This is the rear cover of a robot's upper arm. One design should serve left and right, 80 a year.

Origin: centre of the flange from which the arm hangs; x forward, z up.
- Arm frame: rear face at x = -19, within y = ±17 from z = -1 to -42. It has two M3 threads at y = ±7, z = -18.
- Front cover: meets this one at x = -6, with 2.2 mm tapping screws at y = ±24, z = -18 and y = ±21.5, z = -70.
- Above the flange is a fixed drive case, 54 mm in diameter, round which the arm turns 90° each way. The cover above ends at z = 14 and is 61 mm across.
- Elbow: a drum of 29.5 mm radius, axis along y at z = -116.

Each of the two drives loses 14 W at rated load, and that heat must get out. The screws should not show from the front.

Heat and a turning joint shape this cover; load hardly matters. Powder-printed PA12 with a 2.2 mm wall gives the double curve without a tool, and is smoothed and painted.

The upper end is round, 61 mm across like the cover above it, so the outline stays closed as the arm twists. It stops at z = 13, 1 mm short of that cover, with about 1.3 mm of air round the drive case. At the elbow it is cut 0.7 mm clear of the drum.

Four slots, each 22 x 3 mm, let the warm air out: one at the top beside the twist drive, three lower down just above the elbow drive. They do little for the drives' 28 W: in still air, with half of their 264 mm² as inlet, a draught of 0.2 m/s that is 40 K warmer carries about 1 W. The rest must leave through the metal that holds the drives and through the covers' skin. Whether that is enough is open: the windings' temperature at rated load must be measured with the covers on.

Two bosses stand on the frame's rear face and take M3 screws, so this half is fixed first. The front cover is then pulled against it by four tapping screws driven from behind, with their heads sunk here. A 2 mm rib at z = -10 fits round the frame with 0.3 mm of play and stops the shell from rocking. As the piece is symmetric, it fits either arm.

The model, in CadQuery:

```python
"""Upper arm back."""

import math
import cadquery as cq

UPPER_ARM = 116
WALL = 2.2
SEAM = 0.3
UPPER_ARM_ROWS = [(-106, -22, 5, 22, 3.5), (-86, -28, 13.5, 25, 3.5), (-55, -29, 23, 28, 2.6), (-20, -30, 29, 30, 2.1), (13, -30.5, 30.5, 30.5, 2)]
CLEARANCE = {2: 2.2, 2.5: 2.9, 3: 3.4, 4: 4.5, 5: 5.5, 6: 6.6}
ELBOW_DRUM = 29.5
SPLIT = -6
SCREW = 2.2
SCREWS = [(s * y, z) for s in (1, -1) for y, z in ((24, -18), (21.5, -70))]
ANCHOR_X = -19
ANCHORS = [(-7, -18), (7, -18)]


def evened(rows):
    """Rows at even steps on curves that pass through the given ones without overshoot."""
    steps = [math.hypot(b[0] - a[0], max(abs(v - u) for u, v in zip(a[1:4], b[1:4]))) for a, b in zip(rows, rows[1:])]
    rates = [[(v - u) / h for u, v in zip(a, b)] for a, b, h in zip(rows, rows[1:], steps)]
    slopes = [rates[0], *([2 * p * q / (p + q) if p * q > 0 else 0 for p, q in zip(a, b)] for a, b in zip(rates, rates[1:])), rates[-1]]
    out, count = [], 2 * len(rows) + 4
    for i in range(count):
        s, k = i * sum(steps) / (count - 1), 0
        while k < len(steps) - 1 and s > steps[k]:
            s, k = s - steps[k], k + 1
        t, h = s / steps[k], steps[k]
        out.append([(1 + 2 * t) * (1 - t) ** 2 * a + t * (1 - t) ** 2 * h * p + t * t * (3 - 2 * t) * b + t * t * (t - 1) * h * q
                    for a, b, p, q in zip(rows[k], rows[k + 1], slopes[k], slopes[k + 1])])
    return out


def skin(rows, wall=0.0):
    """The smooth body through the rows or, with a wall, the room inside it, which runs out past each end."""
    rows = evened(rows)
    if wall:
        near = [(rows[max(k - 1, 0)], rows[min(k + 1, len(rows) - 1)]) for k in range(len(rows))]
        moved = []
        for row, (a, b) in zip(rows, near):
            grow = [way * (b[i] - a[i]) / (b[0] - a[0]) for i, way in ((1, -1), (2, 1), (3, 1))]
            steep = sum(grow) / 3
            slide = wall * steep / math.hypot(1, steep)
            back, front, side = (wall * math.hypot(1, g) - g * slide for g in grow)
            moved.append([row[0] + slide, row[1] + back, row[2] - front, max(row[3] - side, 1.5), row[4]])
        moved[0][0] = rows[0][0] - 0.5
        moved[-1][0] = rows[-1][0] + 0.5
        rows = moved
    wires = []
    for z, back, front, half, n in rows:
        points = []
        for k in range(24):
            c, s = math.cos(math.radians(195 + 15 * k)), math.sin(math.radians(195 + 15 * k))
            r = (abs(c) ** n + abs(s) ** n) ** (-1 / n)
            points.append(cq.Vector((back + front) / 2 + (front - back) / 2 * r * c, half * r * s, z))
        edge = cq.Edge.makeSpline(points, periodic=True, parameters=list(range(25)))
        wires.append(cq.Wire.assembleEdges([edge]))
    return cq.Workplane(obj=cq.Solid.makeLoft(wires))


def rods(d, x, points, length):
    """Round bars along X that start at x, one for each (y, z)."""
    return cq.Workplane("YZ", origin=(x, 0, 0)).pushPoints(points).circle(d / 2).extrude(length)


def louvres(half, *levels):
    """Slots for cooling air in the back of a shell"""
    return (
        cq.Workplane("YZ", origin=(-99, 0, 0))
        .pushPoints([(0, z + 1.5) for z in levels])
        .rect(2 * half, 3)
        .extrude(89)
        .edges("|X")
        .fillet(1.4)
    )


# bosses and ribs, trimmed in the middle of the shell's wall
rib = (
    cq.Workplane("XY", origin=(0, 0, -10))
    .rect(200, 200)
    .rect(2 * (19 + SEAM), 2 * (17 + SEAM))
    .extrude(1, both=True)
)
bosses = rods(2 * SCREW + 2.8, 0, SCREWS, -120).union(rods(8.6, ANCHOR_X, ANCHORS, -70))
inside = skin(UPPER_ARM_ROWS, WALL / 2).intersect(rib.union(bosses))

drum = cq.Workplane("XZ", origin=(0, 0, -UPPER_ARM)).circle(ELBOW_DRUM + 0.7).extrude(60, both=True)
front = cq.Workplane("YZ", origin=(SPLIT, 0, 0)).rect(500, 500).extrude(200)

shell = (
    skin(UPPER_ARM_ROWS)
    .cut(skin(UPPER_ARM_ROWS, WALL))
    .union(inside)
    .cut(rods(CLEARANCE[3], ANCHOR_X, ANCHORS, -70))
    .cut(rods(6.2, ANCHOR_X - 3, ANCHORS, -67))
    .cut(rods(2 * SCREW + 0.4, SPLIT - 2.5, SCREWS, -100))
    .cut(rods(SCREW + 0.4, SPLIT - 2.5, SCREWS, 2.6))
    .cut(drum)
    .cut(front)
    .cut(louvres(11, 4, -62, -68, -74))
)

# what the cuts leave of the shell, without the offcuts
result = cq.Workplane(obj=max(shell.solids().vals(), key=lambda s: s.Volume()))
```
